A camera pod swings between two arms of a fork, and this is the pivot at its lower side. The pod's wires pass through the pivot, one by one; the largest contact needs 4 mm.

All distances run outward along the pan axis from the pod's middle:

- Pod: its room ends at 20; bore 8 to 24, then bore 10 to its outer face at 31.
- Pod's locking screw, M3, from the side at 26; its tip stops 4.5 from the axis.
- Arm: from 32, bore 10.1 to 35.5.
- Ball bearing 10 x 19 x 5, from 36 to 41.
- Beyond it is the arm's wire room, closed by a cover at 50. The wires must loop there as the pod swings by 165° each way.

Water at 5 m fills the gap between pod and arm, and neither may leak. Allow a knock of 150 N across the pin. It goes in from outside. Forty a year.

Water comes in at the gap and could go both ways, so the pin has two O-rings: one in the pod's 8 mm bore, one in the arm's 10.1 bore. The pin steps down at 24.2, so that the inner ring passes the locking screw's hole without touching it.

It is turned from stainless 303 with a bore of 4 for the wires. The thinnest wall, 0.8 mm, lies under the inner groove, where there is hardly any bending. At the outer groove a knock gives 150 x 5.7 = 0.86 N m, about 21 MPa.

The bearing seat is 10.01 and grips. A head of 12.5 x 1 stops on the bearing's inner ring. A milled flat 4.5 from the axis takes the screw's tip, which locks the pin to the pod.

The pin ends at 42 and leaves 8 mm of the wire room free. Its mouth opens from 4 to 7, to ease the wires' turn as they swing. Left plain, two edges that they rub on would be sharp and could cut their insulation: the mouth's rim at diameter 7, and the bore's square inner end at 20, where they turn into the pod's room. Both are rounded to a radius of 0.5, which widens the mouth to 7.6 at its face.

The model, in build123d:

```python
"""Lower pan pin."""

import math
from build123d import *

POD_ROOM_H = 40
POD_SCREW_UP = 26
ARM_IN = 32
BELT_FLOOR = 41
SLIP = 0.04  # off a shaft or spigot that is pushed in by hand
TIGHT = 0.01  # of a seat that grips a bearing: k6 on shafts, M7 in bores
GLAND = {1.5: (1.2, 2), 2: (1.6, 2.7)}  # O-ring cord: depth and width of its groove


def broken(corners):
    """(r, z) points of a turned section from its corners (diameter, z) or (diameter, z, chamfer)."""
    plain, points = [(c[0] / 2, c[1]) for c in corners], []
    for k, corner in enumerate(corners):
        if len(corner) < 3:
            points.append(plain[k])
            continue
        for other in (plain[k - 1], plain[(k + 1) % len(plain)]):
            share = corner[2] / math.dist(plain[k], other)
            points.append(tuple(a + (b - a) * share for a, b in zip(plain[k], other)))
    return points


def half_section(corners):
    with BuildSketch(Plane.XZ) as section:
        Polygon(*broken(corners), align=None)
    return section.sketch


def groove(d, root, z0, z1):
    """Corners of a square groove in the diameter d."""
    return [(d, z0), (root, z0), (root, z1), (d, z1)]


POD_PIN_IN, POD_PIN_STEP = POD_ROOM_H / 2, 24  # the pins are thinner at their inner O-rings, which so pass the screws' holes untouched
PIN_RINGS = {"5.5x1.5": POD_PIN_IN + 0.8, "7.5x1.5": ARM_IN + 0.8}
PIN_FLAT = 4.5
WIRE_EDGE_R = 0.5  # on both ends of the bore, where the wires turn and rub
_inner, _outer = PIN_RINGS.values()
_pin_shank = [(4, POD_PIN_IN), (8 - SLIP, POD_PIN_IN, 0.3), *groove(8 - SLIP, 5.65, _inner, _inner + GLAND[1.5][1]), (8 - SLIP, POD_PIN_STEP + 0.2), (10 - SLIP, POD_PIN_STEP + 0.2, 0.3),
              *groove(10 - SLIP, 7.65, _outer, _outer + GLAND[1.5][1]), (10 - SLIP, BELT_FLOOR - 5.6), (10 + TIGHT, BELT_FLOOR - 5), (10 + TIGHT, BELT_FLOOR), (12.5, BELT_FLOOR), (12.5, BELT_FLOOR + 1)]
LOWER_PAN_PIN = _pin_shank + [(7, BELT_FLOOR + 1), (4, BELT_FLOOR - 1.6)]  # short and bell-mouthed, to leave the arm's room to the loop of the pod's lead
section = LOWER_PAN_PIN

with BuildPart() as pin:
    revolve(half_section(section), Axis.Z)
    rims = pin.edges().filter_by(GeomType.CIRCLE).group_by(Axis.Z)
    fillet([end.sort_by(SortBy.RADIUS)[0] for end in (rims[0], rims[-1])], WIRE_EDGE_R)  # the innermost edge at each end
    with Locations((PIN_FLAT + 2, 0, POD_SCREW_UP)):
        Box(4, 10, 5, mode=Mode.SUBTRACT)  # flat for the pod's screw

result = pin.part
```
